Between the motor and the strain wave gear of a robot joint, this wall must centre the rotor's front bearing on the gear's fixed ring and keep grease out of the motor. From the shoulder of the motor housing's 124 mm end bore, which is 1.3 mm deep and has eight M4 screws on a 59 mm radius every 45° from 22.5°, the 58 mm bearing lies at 3 to 10 mm, its wave spring and a 1 mm retaining ring reach 12.5 mm, a 58 mm seal reaches 17.5 mm, and the 122 mm gear ring seats at 9 mm under 24 M5 screws of 8.5 kN on a 56.5 mm radius, at every 45° and 11.25° to each side; a 3 mm pin at 58 mm, 72° clocks both neighbours. The case is 130 mm across, and the gear housing that takes the M5 screws begins at 17 mm; the motor's windings, within a radius of 51 mm, end 1 mm before the shoulder. The cam turns from 8.5 mm up between radii of 33 and 50 mm, and its web crosses the middle at 18.5 mm; 1,000 a year.

Each M5 head bears on a face of at least 8.03 mm round a 5.5 mm hole, and so puts 8.5 kN on a 26.9 mm² ring of metal, or 316 MPa. That is over the yield of 6061, some 275 MPa, so the flange is 7075-T6, turned from tube and anodised.

A 4 mm web joins the rim to a nose of 64 mm outside diameter. The nose holds bearing, spring, retaining ring and seal in one 58 mm bore and reaches into the hollow cam with 1 mm to spare. A trench round it gives the cam 1.5 mm of room below.

The gear ring sits in a 122.01 mm pilot. This pilot and the bearing bore are finished in one chucking, because any offset between them would load the gear's teeth unevenly.

The M5 heads sink 5.5 mm into the motor side, leaving 3.5 mm under them and a flat face for the housing. The M4 threads run through 9 mm of rim. All these holes open on the gear ring's seat, and the M5 screws' holes run on through the ring to its far face, so anaerobic sealant on both faces of the ring and thread lock on the M5 screws keep the grease from creeping through to the motor.

CAD program (FreeCAD, mm):

```python
"""Motor flange."""

import math

import FreeCAD as App
import Part
from FreeCAD import Vector

BODY_D = 130
BREAK, LEAD = 0.3, 0.5  # edge break; lead-in of seats and spigots
SEAM = 0.2  # the seams of the case stay open, so that the faces under the screws bear
K5 = 0.01
CLOSE = 0.01  # on the diameter: the play of the spigot in the motor housing, and of the gear ring in its pilot
CLEAR = {2.5: 2.9, 3: 3.4, 4: 4.5, 5: 5.5, 8: 8.5}
FLUTE_GROUPS = 8
TIE_R = 59
TIES = [22.5 + 45 * k for k in range(FLUTE_GROUPS)]  # the M4 screws from the motor housing
SPIGOT_D = 124
SPIGOT_H = 1.5
PIN_D = 3
FLANGE_PIN = (58, 72)
FRONT_BEARING = (45, 58, 7)
WAVE_ROOM = 1.5
SNAP_ROOT_D = 60
SNAP_T = 1
SNAP_PLAY = 0.1
MOTOR_FLANGE_H, MOTOR_FLANGE_EDGE = 17, 1.5
WEB_AT, WEB_TOP, SPLINE_SEAT, WINDING_ROOM_D, TRENCH_D = 3, 7, 9, 106, 104
NOSE_D, NOSE_H = 64, 17.5
SPLINE_CBORE_D, SPLINE_CBORE = 9, 5.5
SPLINE_D = 122
SPLINE_R = 56.5
SPLINE_SCREWS = [45 * k + 11.25 * side for k in range(8) for side in (-1, 0, 1)]
SNAP_AT = WEB_AT + FRONT_BEARING[2] + WAVE_ROOM
MOTOR_FLANGE_OUT = [((SPIGOT_D - CLOSE) / 2, 0, BREAK), ((SPIGOT_D - CLOSE) / 2, SPIGOT_H), (BODY_D / 2, SPIGOT_H, BREAK),
                    (BODY_D / 2, MOTOR_FLANGE_H - SEAM, MOTOR_FLANGE_EDGE), (NOSE_D / 2, MOTOR_FLANGE_H - SEAM), (NOSE_D / 2, NOSE_H, BREAK)]
MOTOR_FLANGE_IN = [(WINDING_ROOM_D / 2, 0, BREAK), (WINDING_ROOM_D / 2, WEB_AT), ((FRONT_BEARING[1] + K5) / 2, WEB_AT, LEAD), ((FRONT_BEARING[1] + K5) / 2, NOSE_H, LEAD)]
TRENCH = [(TRENCH_D / 2, WEB_TOP), (TRENCH_D / 2, SPLINE_SEAT), ((SPLINE_D + CLOSE) / 2, SPLINE_SEAT), ((SPLINE_D + CLOSE) / 2, MOTOR_FLANGE_H - SEAM - BREAK),
          ((SPLINE_D + CLOSE) / 2 + BREAK, MOTOR_FLANGE_H - SEAM)]


def polar(radius, angle):
    return radius * math.cos(math.radians(angle)), radius * math.sin(math.radians(angle))


def circle_of(radius, angles):
    """Places on a bolt circle, each with its x pointing outward."""
    return [App.Placement(Vector(*polar(radius, angle)), App.Rotation(Vector(0, 0, 1), angle)) for angle in angles]


def section(outside, inside=()):
    """Half section for a revolve."""
    corners = [*outside, *inside[::-1]]
    points = []
    for i, (radius, z, *size) in enumerate(corners):
        corner = Vector(radius, 0, z)
        if size:
            for other in (corners[i - 1], corners[(i + 1) % len(corners)]):
                way = Vector(other[0], 0, other[1]) - corner
                way.normalize()
                points.append(corner + way * size[0])
        else:
            points.append(corner)
    return Part.Face(Part.makePolygon([*points, points[0]]))


def groove(inner_d, outer_d, z, width):
    return section([(outer_d / 2, z), (outer_d / 2, z + width)], [(inner_d / 2, z), (inner_d / 2, z + width)])


def revolve(profile):
    return profile.revolve(Vector(0, 0, 0), Vector(0, 0, 1), 360)


def cylinders(radius, height, places):
    return [Part.makeCylinder(radius, height).transformed(place.toMatrix()) for place in places]


flange = revolve(section(MOTOR_FLANGE_OUT, MOTOR_FLANGE_IN))
flange = flange.cut(revolve(section(TRENCH, [(NOSE_D / 2, WEB_TOP), (NOSE_D / 2, MOTOR_FLANGE_H - SEAM)])))
flange = flange.cut(revolve(groove(FRONT_BEARING[1], SNAP_ROOT_D, SNAP_AT - SNAP_PLAY, SNAP_T + SNAP_PLAY)))
spline_places = circle_of(SPLINE_R, SPLINE_SCREWS)
flange = flange.cut(cylinders(CLEAR[5] / 2, SPLINE_SEAT, spline_places))
flange = flange.cut(cylinders(SPLINE_CBORE_D / 2, SPLINE_CBORE, spline_places))
flange = flange.cut(cylinders(4 / 2, SPLINE_SEAT, circle_of(TIE_R, TIES)))  # M4, through
flange = flange.cut(Part.makeCylinder(PIN_D / 2, NOSE_H, Vector(*polar(*FLANGE_PIN))))

result = flange.removeSplitter()
Part.show(result)
```
